A ride height sensor has to be carried on a car's subframe, and its lever kept from flipping over. Positions are from the lever's pivot axis: y toward the bolts, z up. The subframe's face lies at z = -54.7.

- Sensor: flat mounting face, two M5 screws at (10.9, 12.3) and (-6.3, -15.1). A bearing tower 16 mm across passes through the mounting plane; the sensor arrives with its lever fitted.
- Subframe: two M8 bolts at y = 38.7 and 77.3, lying 12 mm behind and 2 mm in front of the mounting face.
- Lever: 50 mm long, hub radius 9.5, end radius 6.8, moving 8 to 15 mm in front of the mounting face. Mid travel points away from the bolts, 8° downward. Wanted: ±50° free, then a stop.
- Loads: 40 N by hand at the lever's end; 75 N plug push through the pivot, toward the bolts, 12° upward.
- Road salt. Under 125 g. 100,000 a year.

One S355 strip, 2 mm thick, does the whole job: foot, upright and stops come from a progressive die, then get black paint. At about 7,000 mm² it weighs 110 g; 3 mm sheet would weigh 165 g.

The upright is 38 mm wide and 87 mm high. Its slot is 18 mm wide and open at the front, so the tower slides in sideways with the lever on. A dart across the main bend stiffens it.

Two fingers, 6 mm wide, bend forward from the front edge and reach 5 mm into the lever's plane. They stop it at ±43°, short of the ±50° wanted. A taller upright would free only the upward swing, as the lower finger sits just 3 mm above the main bend. Before the bracket is made, the front edge and its fingers must move 7.5 mm toward the bolts; the upright is then 30.5 mm wide and the lever has its ±50°.

The foot's neck is about 35 mm wide. The plug push gives 75 x 57/23.5 = 182 MPa there, against a yield of 355. The inside corner beside it peaks higher and needs a test. The foot also has a 6.6 mm hole, and a side ear carries another.

CAD program (CadQuery, mm):

```python
"""Bracket. z = 0 is the subframe's face and x = 0 the sensor's mounting face, x toward the sensor; the pivot axis lies at y = 0.5, z = 54.7."""

import math
import cadquery as cq

PIVOT_Y, PIVOT_Z = 0.5, 54.7
SENSOR_ANGLE = 12
BOSSES = [(13.2, 9.8), (-9.3, -13.5)]
SHEET, BEND_R, UPRIGHT_W, UPRIGHT_H = 2, 2, 38, 87
BEND_MID = BEND_R + SHEET / 2
EDGE = UPRIGHT_W / 2
EAR_X0, EAR_X1, EAR_Y, EAR_ANGLE, EAR_L, EAR_R, EAR_HOLE = 7.5, 25, -23.5, 60, 17, 5, (9.5, 6.6)
FOOT = [(BEND_R, -EDGE, 0), (EAR_X0, -EDGE, 1.5), (EAR_X0, EAR_Y, 0), (EAR_X1, EAR_Y, 0), (EAR_X1, -20.5, 1.5),
        (31.5, -20.5, 4), (48, 14.5, 40), (24, 84, 15), (-15, 90.5, 7), (11, EDGE, 5), (BEND_R, EDGE, 0)]
BOLT_PITCH = 41
FOOT_HOLES = [(0, -BOLT_PITCH / 2, 9), (4.5, 0, 6.6), (0, BOLT_PITCH / 2, 9)]  # clearance for M8 and M6
FINGER_W, FINGER_L, FINGER_R, FINGER_ZS = 6, 9, 2, (7, UPRIGHT_H - 6)
FINGER_Y = -EDGE - 1
SLOT_R, SLOT_ANGLE, TOP_R = 9, 159, 8
SCREW_HOLE = 5.5
DART_L, DART_W, DART_R = 10.5, 7, 0.8


def rounded(corners):
    """A sketch through corners (x, y, radius)."""
    points = [c[:2] for c in corners]
    sketch = cq.Sketch().polygon(points + points[:1])
    for x, y, radius in corners:
        if radius:
            sketch = sketch.vertices(cq.selectors.NearestToPointSelector((x, y, 0))).fillet(radius).reset()
    return sketch


def upright_corners():
    """The upright's outline from its root, up the front edge, round the slot for the bearing tower and down the rear edge."""
    angle = math.radians(SLOT_ANGLE)
    along = cq.Vector(math.cos(angle), math.sin(angle))
    across = cq.Vector(-math.sin(angle), math.cos(angle))
    low, high = (cq.Vector(PIVOT_Y, PIVOT_Z) + (across * side - along) * SLOT_R for side in (1, -1))
    low_lip, high_lip = (p + along * ((-EDGE - p.x) / along.x) for p in (low, high))
    root, (z0, z1) = SHEET + BEND_R, FINGER_ZS
    return [(-EDGE, root, 0), (-EDGE, z0, 0.9), (FINGER_Y, z0, 0), (FINGER_Y, z0 + FINGER_W, 0), (-EDGE, z0 + FINGER_W, 0.9),
            (low_lip.x, low_lip.y, 2), (low.x, low.y, SLOT_R - 0.1), (high.x, high.y, SLOT_R - 0.1), (high_lip.x, high_lip.y, 2),
            (-EDGE, z1, 0.9), (FINGER_Y, z1, 0), (FINGER_Y, UPRIGHT_H, 0), (EDGE, UPRIGHT_H, TOP_R), (EDGE, root, 0)]


def dart(inset):
    """The stiffening dart across the bracket's main bend: its top face, or with inset = SHEET its underside."""
    ridge = cq.Plane(origin=(DART_L / 2, 0, SHEET + DART_L / 2), xDir=(0, 1, 0), normal=(-1, 0, 1))
    depth = DART_L / math.sqrt(2)
    slope = math.atan2(DART_W / 2, depth)
    apex = (DART_R + SHEET - inset) / math.sin(slope) - DART_R - SHEET
    foot = (apex + 2 * depth) * math.tan(slope)
    section = rounded([(-foot, 2 * depth, 0), (0, -apex, DART_R + SHEET - inset), (foot, 2 * depth, 0)])
    return cq.Workplane(ridge).placeSketch(section).extrude(2 * DART_L, both=True)


bracket = cq.Workplane("XY").placeSketch(rounded(FOOT)).extrude(SHEET)
bolt_row = cq.Workplane("XY").transformed(rotate=(0, 0, 20), offset=(5, 58.5, 0))
for x, y, d in FOOT_HOLES:
    bracket = bracket.cut(bolt_row.pushPoints([(x, y)]).circle(d / 2).extrude(SHEET))

main_bend = (
    cq.Workplane("YZ", origin=(BEND_R, 0, SHEET / 2))
    .rect(UPRIGHT_W, SHEET)
    .revolve(90, (0, BEND_MID, 0), (1, BEND_MID, 0))
)
screw_holes = (
    cq.Workplane("YZ", origin=(0, PIVOT_Y, PIVOT_Z))
    .transformed(rotate=(0, 0, SENSOR_ANGLE))
    .pushPoints(BOSSES)
    .circle(SCREW_HOLE / 2)
    .extrude(-SHEET)
)
upright = cq.Workplane("YZ").placeSketch(rounded(upright_corners())).extrude(-SHEET).cut(screw_holes)
bracket = bracket.union(main_bend).union(upright)

# the two fingers stop the lever before it can flip over
for z in FINGER_ZS:
    bend = (
        cq.Workplane("XZ", origin=(-SHEET / 2, FINGER_Y, z + FINGER_W / 2))
        .rect(SHEET, FINGER_W)
        .revolve(90, (-BEND_MID, 0, 0), (-BEND_MID, -1, 0))
    )
    finger = (
        cq.Workplane("XY", origin=(-SHEET / 2 - BEND_MID - FINGER_L / 2, FINGER_Y - BEND_MID, z + FINGER_W / 2))
        .box(FINGER_L, SHEET, FINGER_W)
        .edges("|Y and <X")
        .fillet(FINGER_R)
    )
    bracket = bracket.union(bend).union(finger)

ear_x = (EAR_X0 + EAR_X1) / 2
ear_bend = (
    cq.Workplane("XZ", origin=(ear_x, EAR_Y, SHEET / 2))
    .rect(EAR_X1 - EAR_X0, SHEET)
    .revolve(EAR_ANGLE, (0, BEND_MID, 0), (-1, BEND_MID, 0))
)
# the ear is drawn flat, then turned about the axis of its bend
ear = (
    cq.Workplane("XY", origin=(ear_x, EAR_Y - EAR_L / 2, SHEET / 2))
    .box(EAR_X1 - EAR_X0, EAR_L, SHEET)
    .edges("|Z and <Y")
    .fillet(EAR_R)
    .faces(">Z")
    .workplane(origin=(ear_x, EAR_Y - EAR_HOLE[0], SHEET))
    .hole(EAR_HOLE[1])
    .rotate((0, EAR_Y, SHEET + BEND_R), (-1, EAR_Y, SHEET + BEND_R), EAR_ANGLE)
)
bracket = bracket.union(ear_bend).union(ear)

corner = (
    cq.Workplane("XZ")
    .placeSketch(rounded([(-SHEET, 0, BEND_R + SHEET), (2 * DART_L, 0, 0), (-SHEET, 2 * DART_L, 0)]))
    .extrude(EDGE, both=True)
)
bracket = bracket.union(dart(0).intersect(corner)).cut(dart(SHEET))

result = bracket
```
